This rear housing carries a contactor's electromagnet and fixes the 0.5 kg unit in a cabinet. Millimetres: x from the middle, y up from the magnet's axis, z forward from the rear face.
- Hat rail 35 x 7.5, centred on y = 0: hang on the upper lip and guide a latch for the lower one.
- Latch: 10 wide, z 0.2 to 3.7, its wings 13 wide, z 1.8 to 3.7, with a ramp 8 wide that rises to z = 4.3 at y = −18.1, sliding 2.5 down. Its spring needs a fixed seat at y = −28.5.
- Alternatively, M4 screws at (17.5, 35) and (−17.5, −35).
- Magnet: 33 wide, 56 high, back at z = 7, on four rubber pads 6 x 4, squeezed to 3.2, at (±12.5, ±21.5). Its coil former is 40.6 wide.
- Contact carrier, in front of the magnet: its ends reach x = ±21.1, are 4.2 high about y = 0, and their rear moves from z = 48.7 back to 44.5.
- Front cover: 45 x 72, rear edge at z = 43.5. Four hooks, 4.2 wide, at x = ±7.15, y = ±(31.4 to 33.6), with barbs 3.7 wide and 0.7 outward, pull forward at z = 31.5 with 50 N in all.
- Flame retardant; 1,000,000 a year.

The magnet needs a deep tub and the rail needs hooks, and at this volume one moulding gives both. I choose PA6-GF30 V0 for strength at the hooks.

The tub is 41 x 56.2 mm at its floor, with side walls of about 1.6 mm. Ribs guide the 33 mm magnet with 0.1 mm each side. Four wells with their floor at z = 3.8 hold the pads, with 1 mm to spare in length and width so that the rubber can bulge.

Behind, the rail recess is 35.4 mm high. Two hooks reach 1.8 mm behind the upper lip, and a 0.4 mm ramp on each wedges it. Windows in the tub floor let the core form these hooks without a slide.

The cover's hooks catch under four keepers. Each takes about 12 N on 3.7 x 0.7 mm, some 5 MPa. Two slides form the waist between the fixing plates and the flange.

The model, in build123d:

```python
"""Base."""

import math
from build123d import *

HALF_W, AXIS_H = 22.5, 38.5
WALL, DRAFT, PLAY, SEAT_PLAY = 1.5, 0.5, 0.2, 0.1
GAP, WIPE = 3, 1.2  # contact gap and overtravel
STROKE = GAP + WIPE
TUB_Y, TUB_CROWN, TUB_Z = 30.2, 32.6, 48.5
FLANGE_Z, NICK_Y = (38, 43.5), -25
EAR_T = {1: 3, -1: 4}  # upper and lower fixing plate
FIX_X, FIX_Y, FIX_D = 17.5, 35, 4.5  # for M4
RAIL_Y, RAIL_Z, HOOK_Y, HOOK_Z = 17.7, 5, 15.7, 3.7  # IEC 60715 hat rail 35 x 7.5
GRIP = [(16.9, HOOK_Z), (18.1, HOOK_Z + 0.6), (18.1, HOOK_Z)]  # ramp on hooks and latch that wedges the rail's lips
PLATE_CORNER, PLATE_CROWN, EAR_ROOT = 33.7, 36.7, (12.5, 35.9)
TUB_X, TUB_FLOOR, RAIL_HOOK_X, CORING_Y = 20.5, 6.6, (8, 14), (19.5, 28.4)
PAD, PAD_X, PAD_Y, PAD_Z, PAD_LIFT = (6, 4, 4), 12.5, 21.5, 3.8, 0.4
LATCH_X, WING_X, LATCH_TRAVEL = 5, 6.5, 2.5
LATCH_ROOF = 1.1
WING_Z = 1.8
LIP_Y, POST_Y, POST_X = (-27, -18.6), (-30.5, -28.5), 2.6
POWER_Y = 36
POLE_PITCH = 14.3
BARRIERS = (-POLE_PITCH / 2, POLE_PITCH / 2)
SNAP_Y = (31.4, 33.6)
SNAP_Z = 31.5
SNAP_W = 4.2
NOTCH_Y = 2.5
DRIVE_X = (20.1, 21.1)
YOKE_T = 3
YOKE_W = 33
YOKE_Y = 28
YOKE_Z = 41.5
YOKE_BACK = TUB_FLOOR + PAD_LIFT
YOKE_RIB = (YOKE_W / 2 + 0.1, YOKE_W / 2 + WALL)
ARMATURE_T = 2.5
SHIM_T = 0.2
REAR_FACE = YOKE_BACK + YOKE_T + STROKE + SHIM_T + ARMATURE_T  # the plunger's shoulders
FRONT_AIR, REAR_AIR = 0.5, 0.8  # the air that stays at the front armature when closed, and at the rear one when open
FRONT_FACE, INNER_Z = YOKE_Z + STROKE + FRONT_AIR, REAR_FACE + REAR_AIR
CARRIER_Z = FRONT_FACE + ARMATURE_T
UP = Vector(0, 1, 0)
FRONT = Vector(0, 0, 1)
REAR = Vector(0, 0, -1)
CUT = Mode.SUBTRACT


def about(width, middle=0):
    return middle - width / 2, middle + width / 2


def both(half):
    return -half, half


def side(sign, span):
    return sorted(sign * v for v in span)


def box(x, y, z, mode=Mode.ADD):
    """A block between three spans, too shallow to need draft."""
    with Locations((x[0], y[0], z[0])):
        return Box(x[1] - x[0], y[1] - y[0], z[1] - z[0], align=Align.MIN, mode=mode)


def boss(x, y, z, pull, mode=Mode.ADD):
    """A block drafted for steel that leaves along pull; the spans hold at its root."""
    low, high = (Vector(*corner) for corner in zip(x, y, z))
    size = high - low
    depth = abs(size.dot(pull))
    across = size.Y + size.Z - depth
    lean = depth * math.tan(math.radians(-DRAFT if mode == CUT else DRAFT))
    with Locations(Pos((low + high) / 2) * Rot(math.degrees(math.atan2(pull.Z, pull.Y)), 0, 0)):
        return Wedge(size.X, depth, across, lean, lean, size.X - lean, across - lean, mode=mode)


def pocket(x, y, z, pull):
    """A drafted hollow that opens along pull; the spans hold at its floor."""
    return boss(x, y, z, pull, CUT)


def wedge(x, corners, mode=Mode.ADD):
    """A (y, z) outline extruded over a span of x."""
    with BuildSketch(Plane.YZ.offset(x[0])) as outline:
        Polygon(*corners, align=None)
    extrude(outline.sketch, x[1] - x[0], dir=(1, 0, 0), mode=mode)


def keeper_hole(x, s):
    pocket(about(SNAP_W + PLAY, x), side(s, (TUB_Y + PLAY, SNAP_Y[1])), (SNAP_Z - SEAT_PLAY, FLANGE_Z[1]), FRONT)


def pad_well(x, s):
    pocket(about(PAD[0] + 1, x), about(PAD[1] + 1, s * PAD_Y), (PAD_Z, TUB_FLOOR), FRONT)


with BuildPart() as base:
    box(both(HALF_W), both(TUB_Y), (0, TUB_Z - PLAY))
    box(both(HALF_W), both(POWER_Y), (FLANGE_Z[0] - 1, FLANGE_Z[1]))
    for s, t in EAR_T.items():  # bowed fixing plates, each with one ear
        with BuildSketch(Plane((0, 0, t), x_dir=(s, 0, 0), z_dir=FRONT)) as plate:
            with BuildLine():
                ThreePointArc((-HALF_W, PLATE_CORNER), (0, PLATE_CROWN), EAR_ROOT)
                Polyline(EAR_ROOT, (FIX_X - 3, AXIS_H), (FIX_X + 2, AXIS_H), (HALF_W, PLATE_CROWN),
                         (HALF_W, RAIL_Y), (-HALF_W, RAIL_Y), (-HALF_W, PLATE_CORNER))
            make_face()
            fillet(plate.vertices().group_by(Axis.Y)[-1], 3)
        extrude(amount=-t, taper=DRAFT)
        with BuildSketch():
            with Locations((s * FIX_X, s * FIX_Y)):
                Circle(FIX_D / 2 + 0.05)
        extrude(amount=t, taper=DRAFT, mode=CUT)
        pocket(both(30), side(s, (TUB_Y, 40)), (t, FLANGE_Z[0]), UP * s)
        pocket(both(30), side(s, (TUB_Y, 40)), (FLANGE_Z[1] - PLAY, 50), FRONT)
    with BuildSketch(Plane.XY.offset(EAR_T[1] - PLAY)):  # bowed blend from the upper plate into the tub
        with BuildLine():
            bow = ThreePointArc((-TUB_X, TUB_Y), (0, TUB_CROWN), (TUB_X, TUB_Y))
            Line(bow @ 0, bow @ 1)
        make_face()
    extrude(amount=5, dir=(0, -0.6, 0.8))
    boss(both(HALF_W), both(40), (0, TUB_Z), REAR, Mode.INTERSECT)
    pocket(both(TUB_X), both(YOKE_Y + 0.1), (TUB_FLOOR, TUB_Z), FRONT)  # magnet tub
    pocket(both(DRIVE_X[1] + 0.35), both(NOTCH_Y), (CARRIER_Z - STROKE - 1, TUB_Z), FRONT)  # for the ends of the carrier
    pocket(both(30), both(RAIL_Y), (0, RAIL_Z), REAR)
    pocket(both(WING_X + PLAY), (-40, -10), (0, HOOK_Z + PLAY), REAR)  # latch channel and spring post
    box(both(WING_X + PLAY), (-40, -TUB_Y), (0, RAIL_Z), CUT)
    box(both(LATCH_X - 0.8), (-GRIP[1][0] - LATCH_TRAVEL - PLAY, 0), (0, RAIL_Z), CUT)
    box(both(POST_X), POST_Y, (LATCH_ROOF + PLAY, EAR_T[-1]))
    pocket(both(WING_X), CORING_Y, (0, RAIL_Z), REAR)
    for s in (1, -1):
        boss(side(s, YOKE_RIB), both(TUB_Y - 1), (TUB_FLOOR, INNER_Z - 1), FRONT)  # locates the yokes
        pocket(side(s, (20.6, 30)), (0, 20.4), (0, RAIL_Z), REAR)
        box(side(s, (20.6, 30)), about(1, NICK_Y), (0, 1), CUT)
        # rail hooks and latch lips, each moulded through a window in the floor
        wedge(side(s, RAIL_HOOK_X), [(HOOK_Y, HOOK_Z), (HOOK_Y, 2), (RAIL_Y, 0), (RAIL_Y + 1, 0), (RAIL_Y + 1, HOOK_Z)])
        pocket(side(s, RAIL_HOOK_X), (HOOK_Y, RAIL_Y), (HOOK_Z, TUB_FLOOR), FRONT)
        wedge(side(s, RAIL_HOOK_X), GRIP)
        box(side(s, (LATCH_X + PLAY, WING_X + 1)), LIP_Y, (0, WING_Z - PLAY))
        pocket(side(s, (LATCH_X + PLAY, WING_X + 0.3)), LIP_Y, (WING_Z - PLAY, TUB_FLOOR), FRONT)
        for x in ((-19.2, -8.5), (8.5, 19.2)):  # feet and flanges are cored out
            pocket(x, side(s, CORING_Y), (0, RAIL_Z), REAR)
        for x in ((-20.8, -11), both(3.3), (11, 20.8)):
            pocket(x, side(s, (TUB_Y + 0.3, POWER_Y - WALL)), (FLANGE_Z[0] + WALL, FLANGE_Z[1]), FRONT)
        for x in BARRIERS:  # keepers for the front cover's hooks
            boss(about(SNAP_W + 4, x), side(s, (TUB_Y, SNAP_Y[1] + WALL)), (SNAP_Z - 0.03, FLANGE_Z[0] + 0.5), UP * s)
            keeper_hole(x, s)
        for x in both(PAD_X):  # wells in which the pads can bulge
            boss(about(PAD[0] + 4, x), side(s, (RAIL_Y + 1, PAD_Y + PAD[1])), (PAD_Z - WALL, RAIL_Z), REAR)
            pad_well(x, s)

result = base.part
```
